Each wrist pivot of a hand prosthesis is screwed together through a nylon wall, and this is the threaded half on the wearer's side. Datum is the wall's outer face. The wall is 4 mm thick with a 5 mm reamed hole, and has a 10.4 mm round recess on the inside. Outside, a bush with a 10 mm flange stands on the wall, and an M3x8 button-head screw seats on the bush's end, 3.9 mm out from the datum. Tightened to 0.3 N m, the screw must clamp the wall between the two halves. A side link turns on the bush and pushes across it with about 100 N, centred 2.4 mm outside the datum; the pivot must not tilt in the nylon. The hand's liner passes close to the inside, so keep it flat and low there. Sweat reaches it all day. Yearly need: 600.

The wall is soft, so the clamp force has to be spread. I turn a headed barrel from 303 stainless, which stands sweat and cuts well. The head is 10 mm across and 1 mm thick. At 0.3 N m an M3 screw pulls roughly 500 N, and over the 59 mm² under the head that is about 8.5 MPa on the nylon. The link's tilting moment is 100 N x 2.4 mm = 240 N mm, against about 2,500 N mm from the clamp on the head's 5 mm radius.

The shank is 5 mm in diameter and 3.7 mm long, 0.3 mm shorter than the wall. If it were longer than the wall, the bush would meet steel and the nylon would stay loose. The M3 thread goes right through, 4.7 mm in all. The screw engages 3.8 mm of it and ends 0.9 mm short of the head's face, so nothing pokes toward the liner.

With a smooth, round shank and head, the barrel could spin with the screw before the clamp bites, and again when the screw is undone. So the 3 mm of shank next to the head have a straight knurl, 32 teeth at about 0.5 mm pitch and 5.2 mm across, which is pressed into the 5 mm hole and grips the nylon. The teeth sink in 0.1 mm, so they push on 32 x 0.1 x 3 = 9.6 mm². Even the screw's whole 0.3 N m, which is 120 N at the shank's 2.5 mm radius, puts only about 12.5 MPa on that, and nylon bears it. The last 0.7 mm of the shank stays plain and guides the barrel into the hole.

CAD program (FreeCAD, mm):

```python
"""Wrist barrel. z = 0 is the underside of the head, 4 mm inside the wall's outer face; +Z points outward, to the bush."""

import FreeCAD as App
import Part
from FreeCAD import Vector

GAP = 0.3
WRIST_SEAT_Y = 33
BOSS_Y = 37
WRIST_BARREL_D, WRIST_HEAD_D, BARREL_HEAD_T = 5, 10, 1
WRIST_BARREL_L = BOSS_Y - WRIST_SEAT_Y - GAP
WRIST_KNURL_L, KNURL_D, KNURL_TEETH = 3, 5.2, 32  # straight knurl under the head: it keeps the barrel from turning with its screw
d = WRIST_BARREL_D
length = WRIST_BARREL_L
head_d = WRIST_HEAD_D
thread_d = 3
thread_l = WRIST_BARREL_L + BARREL_HEAD_T

profile = Part.makePolygon([
    Vector(0, 0, -BARREL_HEAD_T), Vector(head_d / 2 - 0.2, 0, -BARREL_HEAD_T), Vector(head_d / 2, 0, 0.2 - BARREL_HEAD_T),
    Vector(head_d / 2, 0, 0), Vector(d / 2, 0, 0), Vector(d / 2, 0, length - 0.4), Vector(d / 2 - 0.15, 0, length),
    Vector(0, 0, length), Vector(0, 0, -BARREL_HEAD_T)])
part = Part.Face(profile).revolve(Vector(0, 0, 0), Vector(0, 0, 1), 360)

# the knurl's teeth, rooted in the shank
root = d - KNURL_D / 2
tooth_h = KNURL_D - d
outline = Part.makePolygon([
    Vector(root, -tooth_h, 0), Vector(root + tooth_h, 0, 0), Vector(root, tooth_h, 0), Vector(root, -tooth_h, 0)])
tooth = Part.Face(outline).extrude(Vector(0, 0, WRIST_KNURL_L))
teeth = [tooth.rotated(Vector(0, 0, 0), Vector(0, 0, 1), i * 360 / KNURL_TEETH) for i in range(KNURL_TEETH)]
part = part.multiFuse(teeth).removeSplitter()

part = part.cut(Part.makeCylinder(thread_d / 2, thread_l, Vector(0, 0, length - thread_l)))

result = part
Part.show(result)
```
